Two fingers of a robot's right hand swing together on a fixed 4 mm steel pin, 40 mm long, and this part joins them to the gear that drives them. The datum is the pin's axis and its mid-length. A fixed bearing block reaches 12.5 mm toward the front; to the rear, a bronze worm wheel lies from 4.5 to 16.5 mm, with three M2 threads in its rear face on an 8.4 mm circle. The fingers are 17 mm thick with pegs 8 mm across and 4.2 mm long. Their roots lie 18 mm from the pin, 12 mm to the front and 12 mm to the rear of the middle, leaning toward the thumb by 2 and 12 degrees. The gear gives at most 1.35 N m. The hand works indoors, and 20 of these are needed a year.

Two cheeks on the pin and a bridge between them make a fork round block and gear. The leaning seats and the small number suit sintered PA12; only the pin's 4.1 mm eyes are reamed, in line.

The rear cheek lies on the worm wheel and takes all the torque. Three M2 screws carry 1.35 / (3 × 0.0042) = 107 N each, a pressure of 15 MPa on the cheek's 3.5 mm. Its leg is 14 mm wide, so bending gives 1,350 / (3.5 × 14² / 6) = 12 MPa, a quarter of what the nylon bears. The front cheek is 7 mm thick and stays 0.5 mm clear of the block. Both end flush with the pin.

The bridge is 4.5 mm thick and made of two parts, turned by 2 and 12 degrees, so each finger's collar sits square on its own face. The seats are 8.4 mm holes through it, which leaves 0.4 mm for the glue.

CAD program (FreeCAD, mm):

```python
"""Knuckle right."""

import math
import FreeCAD as App
import Part
from FreeCAD import Vector

BACK = Vector(0, 1, 0)
UP = Vector(0, 0, 1)
CLEAR = {2: 2.2, 2.5: 2.8, 3: 3.4, 4: 4.5, 5: 5.5, 6: 6.6, 8: 9}
FAR = 400  # longer than any cut
KNUCKLE_R = 8
FINGER_Y = 12
FINGER_SPLAY = (2, 12)
KNUCKLE_DROP = 18
BRIDGE = (14, 4.5)
PEG_D = 8
PEG_LONG = 4.5
KNUCKLE_PIN = (4, 40)
PEG_PLAY = 0.4
PIN_PLAY = 0.1
HAND_PLAY = 0.5
WORM_WHEEL_PCD = 8.4


def around(radius, count, start=0.0):
    return [(radius * math.cos(a), radius * math.sin(a)) for a in (math.radians(start + 360 * k / count) for k in range(count))]


def peg(start, way, d, long):
    return Part.makeCylinder(d / 2, long, start, way)


def brick(x0, x1, y0, y1, z0, z1):
    return Part.makeBox(x1 - x0, y1 - y0, z1 - z0, Vector(x0, y0, z0))


KNUCKLE_BLOCK_Y, WORM_WHEEL_Y = (-12.5, 16), (4.5, 16.5)
WORM_WHEEL_SCREWS = around(WORM_WHEEL_PCD / 2, 3, 90)
FINGERS = [
    App.Placement(Vector(0, s * FINGER_Y, 0), App.Rotation(BACK, splay))
    * App.Placement(Vector(0, 0, -KNUCKLE_DROP), App.Rotation())
    for s, splay in zip((-1, 1), FINGER_SPLAY)
]


def cheek(y0, y1, wide, drop):
    """A round head about the pin with a straight leg down, from y0 to y1."""
    x = wide / 2
    z = -math.sqrt(KNUCKLE_R**2 - x**2)
    head = Part.Arc(Vector(x, y0, z), Vector(0, y0, KNUCKLE_R), Vector(-x, y0, z)).toShape()
    leg = Part.makePolygon([Vector(-x, y0, z), Vector(-x, y0, -drop), Vector(x, y0, -drop), Vector(x, y0, z)])
    return Part.Face(Part.Wire([head] + leg.Edges)).extrude(Vector(0, y1 - y0, 0))


def finger_fork(drop, angles, seats):
    """Two cheeks about a pin, and a bridge with the fingers' seats."""
    (wide, thick), end = BRIDGE, KNUCKLE_PIN[1] / 2
    parts = []
    for s, inside, angle in zip((-1, 1), (KNUCKLE_BLOCK_Y[0] - HAND_PLAY, WORM_WHEEL_Y[1]), angles):
        y0, y1 = sorted((-2 * s, s * end))
        for shape in (cheek(s * end, inside, wide, drop), brick(-wide / 2, wide / 2, y0, y1, -drop, thick - drop)):
            parts.append(shape.rotated(Vector(0, 0, 0), BACK, angle))
    fork = parts[0].multiFuse(parts[1:]).removeSplitter()

    tools = [peg(Vector(0, -FAR, 0), BACK, KNUCKLE_PIN[0] + PIN_PLAY, 2 * FAR)]
    tools += [peg(Vector(x, 0, z), BACK, CLEAR[2], end) for x, z in WORM_WHEEL_SCREWS]
    tools += [peg(Vector(0, 0, 0), UP, PEG_D + PEG_PLAY, PEG_LONG).transformed(seat.toMatrix()) for seat in seats]
    for tool in tools:
        fork = fork.cut(tool)
    return fork


def make_knuckle_left():
    return finger_fork(KNUCKLE_DROP, FINGER_SPLAY, FINGERS)


left = make_knuckle_left()

right = left.mirror(Vector(0, 0, 0), Vector(1, 0, 0))

result = right
Part.show(result)
```
